This part closes the top of a telescopic column's outer stage, under a cabinet roof. Datum: the column's axis.

- Outer stage: x −100 to 120, y −120 to 140, with M8 threads in its end at (−89, −109), (109, −109), (−79, 119) and (99, 119).
- A middle stage slides through, x −80 to 100, y ±100, its corners chamfered 2 mm. Two rails 20 wide stand 15.5 proud of its +y face at x −45 and 65.
- Two M8 rope studs at x 164, y ±15 pull upward, 1.1 kN together.
- At the top of the stroke, stops on the middle stage's x faces, 30 wide at y 0 and 10 proud, push up, 2.2 kN each at the drive's rated force. At its peak, 3.8 kN each may bend the cap but not break it.
- The roof's underside is 16 mm above the stage's end. The cap and a seal must close its opening, x −84 to 175, y −104 to 120.
- 100 a year.

The cap is cover, rope anchor and end stop in one flat plate, so I laser cut it from 12 mm steel. That leaves 4 mm under the roof for a seal. It measures 292 × 260 mm and laps the roof's opening by at least 16 mm all round. The cut-out follows the middle stage and its rails with 1 mm of play. Four countersunk M8 screws leave the top flat for the seal.

The narrow side at −x decides the steel. It is 19 mm wide and spans 228 mm between screws. A stop at 2.2 kN gives 2,200 × 228 / 4 / (19 × 12² / 6) = 275 MPa. S235 would yield; S355 holds. At 3.8 kN the same sum gives about 475 MPa, less what the clamped corners take, so the side may bend. That case is still to be tested.

The ropes pull 60 mm outside the screws: 1,100 × 60 over both side strips is about 65 MPa.

CAD program (build123d, mm):

```python
"""Outer cap. Closes the gap to the middle stage, holds the ropes and closes the roof. z counts from the ground: the outer stage's end is at 1382. The branches for MIDDLE belong to another cap and do nothing here."""

from types import SimpleNamespace as Sizes
from build123d import *

CLEAR = {3: 3.4, 4: 4.5, 5: 5.5, 6: 6.6, 8: 9, 10: 11}  # ISO 273, medium
SUNK_HEAD = 2.24  # ISO 10642, times the thread
TOP_PLATE_Z = 1735
RISE = 75
OUTER = Sizes(x0=-100, x1=120, y0=-120, y1=140, z0=510, z1=1382, rails=None, guides="Y")
MIDDLE = Sizes(x0=-80, x1=100, y0=-100, y1=100, z0=582, z1=1433, rails="Y", guides="X")
INNER = Sizes(x0=-60, x1=60, y0=-80, y1=80, z0=632, z1=TOP_PLATE_Z - 2 * RISE, rails="X", guides=None)
STAGE = Sizes(wall=8, rail_wall=14, edge=2, corner=33, port=11, block=30, opening=78, block_port=21, block_pin=8, top_pins=30, cap_t=12, base_t=12, window=70)
PROFILE_RAIL = Sizes(l=820, w=20, h=17.5, waist=14.6, pitch=60, count=14, hole=6, sink=8.5, track=110, groove=2)  # size 20, in milled grooves
GUIDE_PLATE = Sizes(w=196, h=250, t=12, screw_y=89, screws=(45, 85, 125, 165, 205), pin=232)
CAP_GAP = 1
OUTER_CAP_X = 192
CAP_EAR = (145, 56)
SHEAVE = Sizes(d=90, x=119, z=36, w=42, rope=4, rope_y=15, axle=15, guard=52, guard_t=2, screw_y=41)
ROPE_STUD = Sizes(screw=8, thread=65, shank=7, shank_l=40, spare=16)  # each rope is set by its nuts on the outer cap
DOWN = (Align.CENTER, Align.CENTER, Align.MAX)
X, Y, Z = Vector(1, 0, 0), Vector(0, 1, 0), Vector(0, 0, 1)


def frame(origin, x, z):
    return Location(Plane(origin=origin, x_dir=x, z_dir=z))


def grid(xs, ys, z=0):
    return [Pos(x, y, z) for x in xs for y in ys]


def both(v):
    return (-v, v)


def bore(places, d, depth):
    """A hole downward from each place. Tapped holes have the thread's major diameter."""
    with Locations(*places):
        Cylinder(d / 2, depth, align=DOWN, mode=Mode.SUBTRACT)


def countersink(places, m, depth):
    bore(places, CLEAR[m], depth)
    with Locations(*[place * Pos(0, 0, 1) for place in places]):
        Cone(1, SUNK_HEAD * m / 2 + 1, SUNK_HEAD * m / 2, align=DOWN, mode=Mode.SUBTRACT)


CORNERS = ((1, 1), (-1, 1), (-1, -1), (1, -1))


def corner_of(s, sx, sy, u=0, v=0):
    """The point u and v inside a stage's corner."""
    return (s.x1 - u if sx > 0 else s.x0 + u), (s.y1 - v if sy > 0 else s.y0 + v)


def guide_corner(s, sx, sy):
    return (s.guides, sx) == ("X", 1) or (s.guides, sy) == ("Y", 1)


def stage_outline(s, grow=0):
    steps = [(-grow, STAGE.edge - grow), (STAGE.edge - grow, -grow)]
    return [corner_of(s, sx, sy, *step) for sx, sy in CORNERS for step in steps[::sx * sy]]


def stage_face(s, side):
    """The middle of a stage's face, on the floor: x points up and z outward."""
    x, y = (s.x0 + s.x1) / 2, (s.y0 + s.y1) / 2
    return {"X": frame((s.x1, y, 0), Z, X), "-X": frame((s.x0, y, 0), Z, -X), "Y": frame((x, s.y1, 0), Z, Y), "-Y": frame((x, s.y0, 0), Z, -Y)}[side]


def in_blocks(s, z, inward):
    return [Pos((stage_face(s, s.guides) * Pos(z, y, -inward)).position) for y in both(GUIDE_PLATE.screw_y)]


def ports(s, z):
    plain = [Pos(*corner_of(s, *corner, STAGE.port, STAGE.port), z) for corner in CORNERS if not guide_corner(s, *corner)]
    return plain + (in_blocks(s, z, STAGE.block_port) if s.guides else [])


def rail_seats(s):
    return [stage_face(s, s.rails) * Pos(s.z0, y, -PROFILE_RAIL.groove) for y in both(PROFILE_RAIL.track / 2)]


ROPE_XS = (SHEAVE.x - SHEAVE.d / 2, SHEAVE.x + SHEAVE.d / 2)
BLOCK_AT = Pos(SHEAVE.x, 0, MIDDLE.z1 + STAGE.cap_t)


def rope_ends(end, z):
    return grid([ROPE_XS[end]], both(SHEAVE.rope_y), z)


def block_screws(z):
    return grid([0], both(SHEAVE.screw_y), z)


def stage_shadow(s, grow):
    """The outline of a stage with its rails."""
    r = PROFILE_RAIL
    with BuildSketch() as shadow:
        Polygon(*stage_outline(s, grow), align=None)
        for seat in rail_seats(s):
            middle = (seat * Pos(0, 0, r.h / 2)).position
            with Locations((middle.X, middle.Y)):
                Rectangle(r.h + 2 * grow, r.w + 2 * grow, rotation=0 if s.rails == "X" else 90)
    return shadow.sketch


def cap_outline(s):
    with BuildSketch() as outline:
        with Locations((s.x0, s.y0)):
            RectangleRounded((OUTER_CAP_X if s is OUTER else s.x1) - s.x0, s.y1 - s.y0, STAGE.edge, align=Align.MIN)
    return outline.sketch


s = OUTER

inside, top = MIDDLE if s is OUTER else INNER, s.z1 + STAGE.cap_t
with BuildPart() as cap:
    with BuildSketch(Plane.XY.offset(s.z1)):
        add(cap_outline(s))
        if s is MIDDLE:
            with Locations((s.x1, 0)):
                RectangleRounded(2 * (CAP_EAR[0] - s.x1), 2 * CAP_EAR[1], 8)
            with Locations((ROPE_XS[0] - SHEAVE.rope, 0)):
                Rectangle(s.x1, SHEAVE.w + 4, align=(Align.MIN, Align.CENTER), mode=Mode.SUBTRACT)
        add(stage_shadow(inside, CAP_GAP), mode=Mode.SUBTRACT)
    extrude(amount=STAGE.cap_t)
    countersink(ports(s, top), 8, STAGE.cap_t)
    if s is OUTER:
        bore(rope_ends(1, top), CLEAR[ROPE_STUD.screw], STAGE.cap_t)
    else:
        bore([BLOCK_AT * p for p in block_screws(0)], 6, STAGE.cap_t)

result = cap.part
```
